Front half of a pipe blasting tool's sealed gearbox, carrying a hollow spindle, a pinion and a wheel bracket. Distances run forward from the joint face; angles start at the line from spindle to pinion.

- Parallel axes, 55 mm apart.
- Spindle: gear 87.5 mm across, front at 5; bearing 68 × 15 at 6 to 21, located here; washer 67.7 × 1; felt 56 mm across in 4 mm; shaft 44.
- Pinion: teeth 27.5 mm across, from 5.5; open ball bearing 26 × 8 from 6.5, free to slide endways; circlip 16.2 mm across; nose ends at 17.
- Rear half: six M5 screws on a 106 mm circle from 30°; 5 mm dowels at −53 and +79 mm on the line.
- Bracket: 5 mm plate, bore 47.5, rear face at 29; six M4 screws on a 76 mm circle from 0°.
- Drive-in grease nipple, 6 mm shank, on the pinion's axis.
- Forward bearing thrust 1,260 N.
- Gritty surroundings; 300 a year; no casting tools.

Without casting tools, the half is milled from aluminium plate. The joint face, both bearing seats and the dowel holes are cut in one set-up, which holds the 55 mm between axes.

The outline is a pear: a 60 mm radius round the gear and 32 mm round the pinion. The 92 mm gear room leaves a 14 mm rim, and the M5 holes have at least 4.5 mm of metal on either side.

The spindle bearing's seat is 0.01 mm under its 68 mm ring, so it is fitted warm and stays put. Its floor, between 56 and 68 mm, takes the thrust at 1,260 N / 1,170 mm² = 1.1 MPa. The pinion's seat is a plain 26 mm, so that bearing can slide. A 20 mm recess beyond it clears circlip and nose.

A 90 mm boss gives the bracket its face, and a 47.1 mm spigot centres it. The M4 holes pass 2 mm outside the bearing seat. The nipple's hole opens into the recess, so grease reaches the teeth through the bearing.

CAD program (build123d, mm):

```python
"""Gearbox front.

The origin is where the spindle's axis meets the joint face; z runs rearward, so the part lies at negative z, and x points at the pinion.
A name that ends in _Z is a station counted rearward from the bracket's front face, which lies 34 mm ahead of the joint face.
"""

import math
from collections import namedtuple
from build123d import *

Teeth = namedtuple("Teeth", "module count")
Bearing = namedtuple("Bearing", "bore d width")
Screw = namedtuple("Screw", "d length head head_h")


def polar(radius, *angles):
    return [(radius * math.cos(math.radians(a)), radius * math.sin(math.radians(a))) for a in angles]


PITCH = {4: 0.7, 5: 0.8, 6: 1}
MAIN_BEARING = Bearing(40, 68, 15)
NOSE_BEARING = Bearing(10, 26, 8)
PLATE_SCREW, CASE_SCREW, FLANGE_SCREW = Screw(4, 14, 7, 4), Screw(5, 25, 8.5, 5), Screw(5, 20, 8.5, 5)  # ISO 4762
NIPPLE_D = 6
NIPPLE_HEAD_D = 8
K7 = 0.01
PLATE_T = 5
PLATE_BORE = 47.5
PLATE_SCREW_R, PLATE_SCREW_ANGLES = 38, range(0, 360, 60)
GEAR, PINION = Teeth(1.25, 68), Teeth(1.25, 20)
MOTOR_X = GEAR.module * (GEAR.count + PINION.count) / 2
CASE_R, LOBE_R, CASE_EDGE_R, EDGE_BREAK, LEAD_IN = 60, 32, 2, 0.4, 0.5
SPIGOT_Z = 1
CASE_Z = 12
SEAM_Z = 34
RIB_W, RIB_H, RIB_END_X, RIB_BLEND_R = 1.5, 0.6, MOTOR_X + LOBE_R - CASE_EDGE_R - 1, 10.5  # across the front of the lobe
NIPPLE_SEAT_D = NIPPLE_HEAD_D + 0.5  # grease goes in on the pinion's axis, and through its open bearing to the teeth
FRONT_BOSS_D, SPIGOT_D = 90, PLATE_BORE - 0.4
GEAR_ROOM_D = 92
PINION_ROOM_D = 32
ROOM_Z = 27.5
FRONT_FELT_Z = 8
FRONT_FELT_D = 56
FELT_WASHER_Z = 12
NOSE_BEARING_Z, NOSE_ROOM_D, NOSE_ROOM_Z = ROOM_Z - NOSE_BEARING.width, 20, 16.5
CASE_SCREW_R = 53
CASE_SCREW_ANGLES = range(30, 360, 60)
DOWEL_D, DOWEL_L, DOWEL_X = 5, 16, (-CASE_SCREW_R, MOTOR_X + 24)
DOWEL_DEPTH = DOWEL_L / 2 + 1
DOWEL_PRESS_D = DOWEL_D - 0.02
TAP_DEPTH, TAP_ROOM = {PLATE_SCREW: 10, CASE_SCREW: 13, FLANGE_SCREW: 11.5}, 2
SHOULDER_D = 44
SHOULDER_BORE = SHOULDER_D + 0.6
HANGING = (Align.CENTER, Align.CENTER, Align.MAX)


def case_outline(z):
    """The gearbox's pear: two circles and their tangents."""
    tangent = math.degrees(math.acos((CASE_R - LOBE_R) / MOTOR_X))
    big = polar(CASE_R, tangent, 180, -tangent)
    small = [(MOTOR_X + x, y) for x, y in polar(LOBE_R, -tangent, 0, tangent)]
    with BuildSketch(Plane.XY.offset(z)) as outline:
        with BuildLine():
            ThreePointArc(*big)
            Line(big[-1], small[0])
            ThreePointArc(*small)
            Line(small[-1], big[0])
        make_face()
    return outline.sketch


def rib_outline(z, offset=0):
    """The rib across the lobe, blended into the front boss."""
    with BuildSketch(Plane.XY.offset(z)) as outline:
        Circle(FRONT_BOSS_D / 2 + offset)
        with Locations((RIB_END_X / 2, 0)):
            SlotOverall(RIB_END_X + 2 * offset, RIB_W + 2 * offset)
        if offset < RIB_BLEND_R:
            fillet([corner for corner in outline.vertices() if 0 < corner.X < RIB_END_X - RIB_W and abs(corner.Y) > 0.1], RIB_BLEND_R - offset)
    return outline.sketch


with BuildPart() as half:
    extrude(case_outline(0), CASE_Z - SEAM_Z)
    fillet(half.faces().sort_by(Axis.Z)[0].edges(), CASE_EDGE_R)
    for d, z in ((FRONT_BOSS_D, PLATE_T), (SPIGOT_D, SPIGOT_Z)):
        Cylinder(d / 2, SEAM_Z - z, align=HANGING)
        chamfer(half.faces().sort_by(Axis.Z)[0].outer_wire().edges(), EDGE_BREAK)
    extrude(rib_outline(CASE_Z - SEAM_Z), -RIB_H)
    for d, z in ((GEAR_ROOM_D, ROOM_Z), (MAIN_BEARING.d - K7, FELT_WASHER_Z), (FRONT_FELT_D, FRONT_FELT_Z), (SHOULDER_BORE, 0)):
        Hole(d / 2, SEAM_Z - z)
    with Locations((MOTOR_X, 0)):
        for d, z in ((PINION_ROOM_D, ROOM_Z), (NOSE_BEARING.d, NOSE_BEARING_Z), (NOSE_ROOM_D, NOSE_ROOM_Z)):
            Hole(d / 2, SEAM_Z - z)
    for x, bearing in ((0, MAIN_BEARING), (MOTOR_X, NOSE_BEARING)):
        with Locations((x, 0, ROOM_Z - SEAM_Z)):
            Cone(bearing.d / 2 - LEAD_IN, bearing.d / 2 + LEAD_IN, 2 * LEAD_IN, align=HANGING, mode=Mode.SUBTRACT)
    with Locations([(x, 0) for x in DOWEL_X]):
        Hole(DOWEL_PRESS_D / 2, DOWEL_DEPTH)
    with Locations(polar(CASE_SCREW_R, *CASE_SCREW_ANGLES)):
        Hole(CASE_SCREW.d / 2, TAP_DEPTH[CASE_SCREW])
        Hole((CASE_SCREW.d - PITCH[CASE_SCREW.d]) / 2, TAP_DEPTH[CASE_SCREW] + TAP_ROOM)
    with Locations(Pos(0, 0, PLATE_T - SEAM_Z) * Rot(180, 0, 0)), Locations(polar(PLATE_SCREW_R, *PLATE_SCREW_ANGLES)):
        Hole(PLATE_SCREW.d / 2, TAP_DEPTH[PLATE_SCREW])
        Hole((PLATE_SCREW.d - PITCH[PLATE_SCREW.d]) / 2, TAP_DEPTH[PLATE_SCREW] + TAP_ROOM)
    with Locations(Pos(MOTOR_X, 0, CASE_Z - RIB_H - SEAM_Z) * Rot(180, 0, 0)):
        CounterBoreHole(NIPPLE_D / 2, NIPPLE_SEAT_D / 2, RIB_H)

result = half.part
```
